This is the removable left wing panel of a 2.5 m survey plane, without its aileron. Coordinates: x from the plane's middle, y aft, z up, in mm.

- It starts at a rib whose outer face is at x = 378, where the section must match the inner wing: 276 chord from y = -16, 32 thick. The tip may reach x = 1250.
- Lift at 4 g: 85 N, centred near x = 730.
- Carbon tubes carry it: 15.85 in diameter to x = 525, then 13.9 to x = 1040, on y = 80, z = 214. A 5.9 rod on y = 165, z = 212 ends at x = 410.
- Aileron: x = 379 to 847, hinge line from y = 205 to 188, three hinge points with 3 mm shanks.
- Aileron servo, 28 x 13 x 30, near x = 613; its lead comes from a plug in the rib at y = 104.
- A landing skid's foot, 60 x 32, at x = 930.
- A pin in the rib, on y = 130, z = 210.5, locks the panel to the inner wing. Its M4 nut lies against the rib's outer face, and the pin's end reaches x = 384.
- 1,000 a year, outdoors.

The tubes carry the bending, so this piece only has to hold its shape, stay light and pass the lift into them. Bead-moulded foam does that in one piece at this volume.

The section tapers from 276 mm at the rib to 185 mm at x = 1160, which keeps the lift well inboard, and then rounds off to the tip.

The pockets open through the underside with 1.5° of draft: tube grooves, lead channel, servo, lock nut and skid. The mould then needs no slides, and the upper skin stays whole. The grooves have round bottoms 0.1 mm over the tubes' diameters, for glue along their length. They end where the tubes end, so the tubes find their place along the span. A shallow recess from y = 70 to 90 takes a strip that closes the main groove.

The aileron's bay starts 1.2 mm ahead of the hinge line, with notches for the hinge points. Their 3.1 mm holes run fore and aft, across the mould's opening, so they are drilled in a jig.

The model, in CadQuery:

```python
"""Left outer wing."""

import math
import cadquery as cq

PLAY = 0.1  # on each side of a flat glued seat, and on the diameter of a round one
FOAM_DRAFT = 1.5
ROOT_FOIL = (-16, 260, 213, 202, 32, 0.03)
WING_TIP = [(1160, 29, 214, 209, 202, 23, 0.03), (1190, 31, 213, 209, 203, 22, 0.03), (1215, 35, 214, 211, 208, 19, 0.028),
            (1236, 50, 217, 218, 218, 14, 0.02), (1250, 84, 221, 228, 229, 7, 0.01)]
TRAILING_EDGE = 3
JOINT = 375
RIB = 3
OUTER_ROOT = JOINT + RIB
SPAR_Y = 80
SPAR_Z = 214
JOINER_D = 15.85
OUTER_SPAR_D = 13.9
ENGAGED = 150
OUTER_SPAR_END = 1040
REAR_SPAR_Y = 165
REAR_SPAR_Z = 212
REAR_PIN_D = 5.9
REAR_PIN_HALF = 35
OUTER_STRIP = (OUTER_ROOT, 1045, 70, 90)
PLUG = (12, 18, 8)
PLUG_Y = 104
PLUG_Z = 211
LEAD_SPOTS, LEAD_SPOT_D, LEAD_SPOT_TOP = range(466, 560, 13), 7, 204
LOCK_Y = 130
LOCK_Z = 210.5
WING_SKID_X = 930
WING_SKID_FOOT = (30, 36, 68, 204)
WING_HINGE_Z = 211
FLAP_Y = 205
AILERON_END = 847
AILERON_END_Y = 188
HINGE_GAP = 1.2
POINT_D = 3
POINT_LONG = 18
POINT_NOTCH = (2.8, 3.8)
HORN_HOLE = (-16, -16.6)
SERVO_ARM, SERVO_TOP, SERVO_LUG = 15, 6, (11, 2, 4.5)
LARGE_SERVO = (28, 13, 30)
LONG_LINK = 92

AILERON_HORN_X = 613
AILERON_SWEEP = math.atan2(AILERON_END_Y - FLAP_Y, AILERON_END - JOINT)
AILERON_HINGES = (-205, -35, 205)
HORN_Y = 17
HORN_SEAT = -9.3
SHAFT_Z = -3.7
# on the hinge line at the horn, x along the hinge, y aft, z away from the horn
AILERON_FRAME = cq.Plane(
    origin=(AILERON_HORN_X, FLAP_Y + (AILERON_HORN_X - JOINT) * math.tan(AILERON_SWEEP), WING_HINGE_Z),
    xDir=(math.cos(AILERON_SWEEP), math.sin(AILERON_SWEEP), 0),
    normal=(0, 0, 1),
)
LINK_DROP = HORN_SEAT + HORN_HOLE[1] - (SHAFT_Z - SERVO_ARM)
SHAFT_Y = HORN_Y + HORN_HOLE[0] - math.sqrt(LONG_LINK ** 2 - LINK_DROP ** 2)
SERVO_SHAFT = cq.Plane(
    origin=AILERON_FRAME.toWorldCoords((0, SHAFT_Y, SHAFT_Z)),
    xDir=AILERON_FRAME.xDir,
    normal=(0, 0, 1),
)


def pocket(x0, x1, y0, y1, floor, depth=30, draft=FOAM_DRAFT, plane="XY"):
    """A drafted pocket that opens downward from its floor."""
    grow = depth * math.tan(math.radians(draft))
    x, y = (x0 + x1) / 2, (y0 + y1) / 2
    return (
        cq.Workplane(plane)
        .workplane(offset=floor)
        .moveTo(x, y)
        .rect(x1 - x0, y1 - y0)
        .workplane(offset=-depth)
        .moveTo(x, y)
        .rect(x1 - x0 + 2 * grow, y1 - y0 + 2 * grow)
        .loft(ruled=True)
    )


def groove(x0, x1, y, z, d):
    """A round-bottomed groove along x for a tube, open downward."""
    r, mouth = d / 2 + PLAY / 2, z - 30
    flare = r + 30 * math.tan(math.radians(FOAM_DRAFT))
    return (
        cq.Workplane("YZ", origin=(x0, 0, 0))
        .moveTo(y - r, z)
        .threePointArc((y, z + r), (y + r, z))
        .lineTo(y + flare, mouth)
        .lineTo(y - flare, mouth)
        .close()
        .extrude(x1 - x0)
    )


def faired(rows, count):
    """Rows at even steps on a smooth curve through the given ones."""
    steps = [math.hypot(b[0] - a[0], max(abs(v - u) for u, v in zip(a[1:5], b[1:5]))) for a, b in zip(rows, rows[1:])]
    rates = [[(v - u) / h for u, v in zip(a, b)] for a, b, h in zip(rows, rows[1:], steps)]
    slopes = [rates[0], *([(p * k + q * h) / (h + k) for p, q in zip(a, b)] for a, b, h, k in zip(rates, rates[1:], steps, steps[1:])), rates[-1]]
    out = []
    for i in range(count):
        s, k = i * sum(steps) / (count - 1), 0
        while k < len(steps) - 1 and s > steps[k]:
            s, k = s - steps[k], k + 1
        t, h = s / steps[k], steps[k]
        out.append([(1 + 2 * t) * (1 - t) ** 2 * a + t * (1 - t) ** 2 * h * p + t * t * (3 - 2 * t) * b + t * t * (t - 1) * h * q
                    for a, b, p, q in zip(rows[k], rows[k + 1], slopes[k], slopes[k + 1])])
    return out


def foil_points(x, front, back, z_front, z_back, thick, camber):
    """A NACA four-digit section with its camber at 40% and a blunt trailing edge, from below round the nose."""
    chord, points = back - front, []
    for k in range(-12, 13):
        u = (k / 12) ** 2
        half = 5 * thick * (0.2969 * math.sqrt(u) - 0.126 * u - 0.3516 * u ** 2 + 0.2843 * u ** 3 - 0.1036 * u ** 4) + TRAILING_EDGE / 2 * u
        arch = camber * chord * (u * (0.8 - u) / 0.16 if u < 0.4 else (1 - u) * (u + 0.2) / 0.36)
        points.append(cq.Vector(x, front + u * chord, z_front + (z_back - z_front) * u + arch + math.copysign(half, k)))
    return points


def foil(*row):
    points = foil_points(*row)
    return cq.Wire.assembleEdges([
        cq.Edge.makeSpline(points, parameters=list(range(25))),
        cq.Edge.makeLine(points[-1], points[0]),
    ])


def panel(root, tip):
    """A straight taper from the root to the first row of the tip, and the rounded tip."""
    taper = cq.Solid.makeLoft([foil(*root), foil(*tip[0])], True)
    rounded = cq.Solid.makeLoft([foil(*row) for row in faired(tip, 9)])
    return cq.Workplane(obj=taper).union(cq.Workplane(obj=rounded))


def cut_surface_bay(wing, x0, x1):
    """The room of a surface in its wing, with the notches of the hinges."""
    half, deep = POINT_NOTCH
    room = (
        cq.Workplane(AILERON_FRAME)
        .moveTo((x0 + x1) / 2, (90 - HINGE_GAP) / 2)
        .rect(x1 - x0, 90 + HINGE_GAP)
        .extrude(30, both=True)
    )
    notches = (
        cq.Workplane(AILERON_FRAME)
        .pushPoints([(x, -deep / 2) for x in AILERON_HINGES])
        .rect(2 * half, deep)
        .extrude(30, both=True)
    )
    return wing.cut(room).cut(notches)


def cut_servo_pocket(wing):
    long, thick, high = LARGE_SERVO
    lug_at, lug_t, lug = SERVO_LUG
    spans = [(-SERVO_TOP - high - 4, -SERVO_TOP + 1, -SERVO_TOP - PLAY, long - SERVO_TOP + PLAY),
             (-lug_at - lug_t - 0.5, -lug_at + 0.5, -SERVO_TOP - lug - 0.3, long - SERVO_TOP + lug + 0.3), (-SERVO_TOP + 0.5, 3.5, -11.5, 11.5)]
    for span in spans:
        wing = wing.cut(pocket(*span, thick / 2, plane=SERVO_SHAFT))
    return wing


def hinge_bore(x):
    """A hole that is drilled after moulding."""
    r, depth = (POINT_D + PLAY) / 2, POINT_LONG - 3
    point = r / math.tan(math.radians(59))
    return (
        cq.Workplane(AILERON_FRAME)
        .center(x, -POINT_NOTCH[1])
        .polyline([(0, 1), (r, 1), (r, -depth), (0, -depth - point)])
        .close()
        .revolve(360, (0, 0), (0, 1))
    )


AILERON_SPAN = (OUTER_ROOT + 1 - AILERON_HORN_X, AILERON_END - AILERON_HORN_X)
OUTER_STRIP_TOP = SPAR_Z - JOINER_D / 2
CHANNEL_BACK = PLUG_Y + PLUG[1] / 2 + 1


def outer_wing_blank():
    x0, x1, y0, y1 = OUTER_STRIP
    half, front, back, top = WING_SKID_FOOT
    wing = panel((OUTER_ROOT, *ROOT_FOIL), WING_TIP)
    wing = cut_surface_bay(wing, AILERON_SPAN[0] - 10, AILERON_SPAN[1] + 1.5)
    # joiner, spar and rear pin lie against the ends of their grooves
    wing = (
        wing.cut(groove(JOINT, JOINT + ENGAGED, SPAR_Y, SPAR_Z, JOINER_D))
        .cut(groove(JOINT, OUTER_SPAR_END, SPAR_Y, SPAR_Z, OUTER_SPAR_D))
        .cut(groove(JOINT, JOINT + REAR_PIN_HALF, REAR_SPAR_Y, REAR_SPAR_Z, REAR_PIN_D))
    )
    wing = (
        wing.cut(pocket(JOINT, x1 + PLAY, y0 - PLAY, y1 + PLAY, OUTER_STRIP_TOP))
        .cut(pocket(JOINT, x0 + 22, SPAR_Y, CHANNEL_BACK, PLUG_Z + 6))
        .cut(pocket(JOINT, AILERON_HORN_X - 30, PLUG_Y - 2, PLUG_Y + 2, 208))
        .cut(pocket(JOINT, x0 + 8, LOCK_Y - 6, LOCK_Y + 6, LOCK_Z + 6))
    )
    # for spots of glue on the lead
    wing = wing.cut(
        cq.Workplane("XY", origin=(0, 0, 190))
        .pushPoints([(x, PLUG_Y) for x in LEAD_SPOTS])
        .circle(LEAD_SPOT_D / 2)
        .extrude(LEAD_SPOT_TOP - 190)
    )
    wing = cut_servo_pocket(wing)
    return wing.cut(pocket(WING_SKID_X - half - PLAY, WING_SKID_X + half + PLAY, front - PLAY, OUTER_STRIP[2] + 1, top))


def make_left_outer_wing():
    wing = outer_wing_blank()
    for x in AILERON_HINGES:
        wing = wing.cut(hinge_bore(x))
    return wing


result = make_left_outer_wing()
```
